At the rear of each track, a free wheel returns the belt and is moved fore and aft to tension it. It needs a fixed axle. Distances are in mm outward from the inner plate's outer face.
- Inner plate: a blind slot 8 wide and 2.7 deep, in which the axle's end slides.
- Outer plate: inner face at 60, 4 thick, slotted 5.5 wide. The axle is clamped to it from outside, through a 1 mm washer.
- Wheel bearings: two of 12 × 28 × 8, from 12 to 20 and from 44 to 52. They are pressed into the wheel from both ends, each against a shoulder in its bore that stops it from moving inward. The axle must hold them sideways.
- Two jack screws push the axle aft, at 4 and 56.
- Load: 250 N from belt and ground, shared by the bearings.
- Wet sand all round.
- Quantity: 200 a year.

Stainless 303 suits an axle that lives in wet sand, and it turns cleanly from bar. The body is 12 mm, the bearings' bore, over the full 60 mm between the plates, so the jack screws also push on full diameter.

Each bearing passes on 125 N. With a lever of about 17 mm from the inner end to the first bearing, the bending stress is 125 × 17 / 170 = 13 MPa, so the bore sets the diameter and not the strength.

The inner end is a pin 7.9 mm across and 2.5 mm long. It slides in the slot without touching its floor. The outer end is tapped M5, 9 mm deep, for the clamping screw.

Two circlip grooves, 11.5 mm across, lie just outside the bearings. With the shoulders in the wheel's bore, the rings hold both bearings and the wheel without a shoulder on the axle, so the bar needs no larger diameter.

The model, in build123d:

```python
"""Idler axle. z runs outward from the robot's middle; the inner plate's outer face lies at z = 53."""

from build123d import *

BELT_X = 85
WHEEL_W = 40
WHEEL_X = BELT_X - WHEEL_W / 2
PLATE_X, PLATE_T, TRACK_GAP = 49, 4, 60
OUTER_X = PLATE_X + PLATE_T + TRACK_GAP
WHEEL_BEARING = (12, 28, 8)
IDLER_PIN = 8
IDLER_PIN_L = 2.5
CIRCLIPS = {12: (11.5, 1, 1.8, 3.3), 15: (14.3, 1, 2.2, 3.6), 20: (19, 1.2, 2.6, 4)}  # DIN 471: groove, thickness, width, lug
PITCH = {2: 0.4, 2.5: 0.45, 3: 0.5, 4: 0.7, 5: 0.8, 6: 1}
DOWN = (Align.CENTER, Align.CENTER, Align.MAX)


def holes(places, d, depth):
    with Locations(*places):
        Cylinder(d / 2, depth, align=DOWN, mode=Mode.SUBTRACT)


def drilled(places, d, depth):
    """Blind holes that end in the drill's point."""
    holes(places, d, depth)
    with Locations(*[p * Pos(0, 0, -depth) for p in places]):
        Cone(0, d / 2, 0.3 * d, align=DOWN, mode=Mode.SUBTRACT)


def tapped(places, m, depth):
    """Blind threads, drilled three pitches deeper."""
    drilled(places, m - PITCH[m], depth + 3 * PITCH[m])
    holes(places, m, depth)


def spin(points, mode=Mode.ADD):
    """Revolves a half section of (radius, z) about z."""
    with BuildSketch(Plane.XZ) as half:
        Polygon(*points, align=None)
    revolve(half.sketch, Axis.Z, mode=mode)


def steps(z, sections, bevel, inside=False):
    """The half section of a shaft or bore: (diameter, the z at which it ends) from z on, with its outer corners chamfered."""
    way, points = (1 if inside else -1), [(0, z)]
    for k, (d, end) in enumerate(sections):
        r = d / 2
        cuts = [min(bevel, abs(d - sections[n][0]) / 4) * ((sections[n][0] > d) == inside) if 0 <= n < len(sections) else bevel for n in (k - 1, k + 1)]
        points += [(r + way * cuts[0], z), (r, z + cuts[0])] if cuts[0] else [(r, z)]
        points += [(r, end - cuts[1]), (r + way * cuts[1], end)] if cuts[1] else [(r, end)]
        z = end
    return points + [(0, z)]


def turned(z, sections, bevel=0.5):
    spin(steps(z, sections, bevel))


def groove(d, z, width, outside):
    spin([(d / 2, z), (outside / 2 + 1, z), (outside / 2 + 1, z + width), (d / 2, z + width)], Mode.SUBTRACT)


def circlip_groove(d, z):
    groove(CIRCLIPS[d][0], z, CIRCLIPS[d][1] + 0.1, d)


bore, face = WHEEL_BEARING[0], PLATE_X + PLATE_T
with BuildPart() as axle:
    turned(face - IDLER_PIN_L, [(IDLER_PIN - 0.1, face), (bore, OUTER_X)])
    circlip_groove(bore, WHEEL_X - CIRCLIPS[bore][1] - 0.1)
    circlip_groove(bore, WHEEL_X + WHEEL_W)
    tapped([Pos(0, 0, OUTER_X)], 5, 9)

result = axle.part
```
